On a panel timer, one screwdriver-set selector picks the full scale and another the unit of time. One design serves both: 400,000 a year.

Depths are from the timer's front, on the selector's axis.

- Four positions, 90° apart, turning endlessly, at 20 to 70 mN m.
- Front plate: depth 0 to 1 mm, hole 4.2 mm. No 1 mm wire may enter.
- Deck: front at 3.8 mm, hole 7.6 mm. The selector is loaded through it from the front, at one set angle. A dot on the deck marks that angle, 135° anticlockwise from the nose as seen from the front.
- Circuit board: 12 to 13.6 mm, hole 1.6 mm.
- It meshes at depth 2.2 to 3.65 mm with an 18-tooth wheel 9 mm away, or a 15-tooth idler 8.25 mm away; module 0.5, 20°.
- Detent: sprung nose, radius 1.05 mm, centred 3.35 mm from the axis when free, depth 4.9 to 10.2 mm; stiffness about 8 N/mm.
- It carries a contact spring at 10.6 mm, with two 0.9 mm holes 2.5 mm apart, 2.35 mm off-axis, opposite the nose. The spring is at mains potential and presses forward.

Screwdriver, detent, gear and switch all act on one axis, so I make them one acetal moulding. Acetal slides well on the nose and insulates the screwdriver from the live spring.

The 4 mm head runs in the front plate and a 1.4 mm pilot in the board. These bearings are about 12 mm apart, so the nose can tip the selector only slightly. A 5.2 mm shoulder stops it under the front plate, and the pinion's rear face rests on the deck when the screwdriver pushes.

The pinion has 18 teeth, which suits both centre distances.

The drum is a four-pointed star, 2.6 mm in radius at the valleys and 3.6 mm at the points, so it passes the deck's hole. Its flanks rise evenly and offer no rest between clicks, though it may balance near a point. A lead-in at one valley admits the nose at the set angle only. I estimate 15 to 26 mN m, which falls short when well greased; to be tested.

Two studs fit the contact spring's holes and are heat-staked over it.

CAD program (CadQuery, mm):

```python
"""Range selector, at its set angle.

z runs forward and the timer's front is at z = 6, so a depth in the brief is 6 - z. The detent's nose lies toward +x.
"""

from math import acos, cos, degrees, pi, radians, sin, tan
import cadquery as cq

DRAFT = 0.5
FRONT_Z = 6
FACE_Z = 5
DECK_Z = 1.1
NOSE_R, NOSE_Y = 1.05, 3.35  # as moulded, from the selector's axis: the star holds it a few tenths further out, as preload
RANGE_NOSE = 90
RANGE_CLICKS = 4
HEAD_D, HEAD_HOLE, SLOT_DEPTH = 4, 4.2, 0.6
CROSS_L, CROSS_W, CROSS_DEPTH, CROSS_ANGLE = 2.8, 0.8, 1.6, 23
STAR_R = 3.6
VALLEY_R = 2.6
DRUM_BORE = 3.2
DRUM_Z = -4.6
SHOULDER_D = 5.2
PILOT_D = 1.4
MODULE, PRESSURE_ANGLE, BACKLASH = 0.5, 20, 0.1
PINION_TEETH = 18
GEAR_Z = 2.35
GEAR_TOP = 3.8
MARK_D, MARK_DEPTH, MARK_WAY = 0.8, 0.2, 225  # timing dots: each wheel goes in with its dot toward one on the deck
GEAR_MARK_R = 3.25
WIPER_T = 0.08
STUDS = [(-2.35, -1.25), (-2.35, 1.25)]
STUD_D = 0.8
STUD_HEAD_D, STUD_HEAD_H = 1.4, 0.5
LOGIC_Z = -7.6
PILOT_Z = LOGIC_Z + 0.3


def polar(radius, angle):
    return (radius * cos(radians(angle)), radius * sin(radians(angle)))


def level(z):
    return cq.Workplane("XY", origin=(0, 0, z))


def cone(radius, z, height, taper, at=(0, 0)):
    """Round, drafted boss or bore, rising from z."""
    top = radius - height * tan(radians(taper))
    return cq.Workplane(obj=cq.Solid.makeCone(radius, top, height, cq.Vector(*at, z)))


def gear(teeth, angle=0):
    """Involute spur gear with a tooth at that angle."""
    pitch = MODULE * teeth / 2
    base, root, tip = pitch * cos(radians(PRESSURE_ANGLE)), pitch - 1.25 * MODULE, pitch + MODULE
    involute = lambda r: tan(acos(base / r)) - acos(base / r)
    half = lambda r: degrees((pi * MODULE - BACKLASH) / (4 * pitch) + involute(pitch) - involute(r))
    flank = max(base, root)
    step = 360 / teeth
    outline = level(GEAR_Z).moveTo(*polar(root, angle - half(flank)))
    for k in range(teeth):
        a = angle + k * step
        outline = (
            outline.lineTo(*polar(flank, a - half(flank)))
            .threePointArc(polar(pitch, a - half(pitch)), polar(tip, a - half(tip)))
            .lineTo(*polar(tip, a + half(tip)))
            .threePointArc(polar(pitch, a + half(pitch)), polar(flank, a + half(flank)))
            .lineTo(*polar(root, a + half(flank)))
            .threePointArc(polar(root, a + step / 2), polar(root, a + step - half(flank)))
        )
    return outline.close()


def star(points):
    step = 180 / points
    middle = (VALLEY_R + STAR_R) / 2
    outline = level(GEAR_Z).moveTo(*polar(STAR_R, -step))
    for k in range(points):
        a = 2 * k * step
        outline = outline.threePointArc(polar(middle, a - step / 2), polar(VALLEY_R, a))
        outline = outline.threePointArc(polar(middle, a + step / 2), polar(STAR_R, a + step))
    return outline.close()


def timing_dot(at, z):
    return level(z).moveTo(*at).circle(MARK_D / 2).extrude(-MARK_DEPTH)


def selector(disc, clicks, cross_angle, staked):
    """Cross-slotted head, disc, star drum, pilot, and two studs for the wiper. It runs on head and pilot."""
    rotor = disc.extrude(GEAR_TOP - GEAR_Z)
    for diameter, top in ((SHOULDER_D, FACE_Z), (HEAD_D, FRONT_Z)):
        rotor = rotor.union(level(GEAR_TOP).circle(diameter / 2).extrude(top - GEAR_TOP))

    drum_l = GEAR_Z - DRUM_Z
    drum_top = star(clicks).val()
    drum_end = drum_top.offset2D(-drum_l * tan(radians(DRAFT)), "intersection")[0]
    drum_end = drum_end.moved(cq.Location(cq.Vector(0, 0, -drum_l)))
    rotor = rotor.union(cq.Workplane(obj=cq.Solid.makeLoft([drum_top, drum_end], True)))
    rotor = rotor.cut(cone(DRUM_BORE / 2, DRUM_Z, DECK_Z - DRUM_Z, DRAFT))
    # lead-in for the nose, at the first click only
    rotor = rotor.cut(cone(NOSE_R + 0.3, DRUM_Z, 1.5, 15, (NOSE_Y + 0.2, 0)))

    pilot = cone(PILOT_D / 2, PILOT_Z, GEAR_TOP - PILOT_Z, -DRAFT)
    rotor = rotor.union(pilot.faces("<Z").edges().chamfer(0.3))

    for turn in (0, 90):
        front = level(FRONT_Z).transformed(rotate=(0, 0, cross_angle + turn))
        rotor = rotor.copyWorkplane(front).rect(CROSS_L, CROSS_W).cutBlind(-CROSS_DEPTH, taper=3)
    front = level(FRONT_Z).transformed(rotate=(0, 0, cross_angle))
    rotor = rotor.cut(front.rect(HEAD_HOLE, CROSS_W).extrude(-SLOT_DEPTH))

    stud_l = STUD_HEAD_H if staked else STUD_HEAD_H * (STUD_HEAD_D / STUD_D) ** 2
    rotor = rotor.union(level(DRUM_Z).pushPoints(STUDS).circle(STUD_D / 2).extrude(-WIPER_T - stud_l))
    if staked:
        rotor = rotor.union(
            level(DRUM_Z - WIPER_T).pushPoints(STUDS).circle(STUD_HEAD_D / 2).extrude(-STUD_HEAD_H)
        )
    return rotor


staked = True

rotor = selector(gear(PINION_TEETH), RANGE_CLICKS, CROSS_ANGLE, staked)
rotor = rotor.cut(timing_dot(polar(GEAR_MARK_R, MARK_WAY - RANGE_NOSE), GEAR_TOP))

result = rotor
```
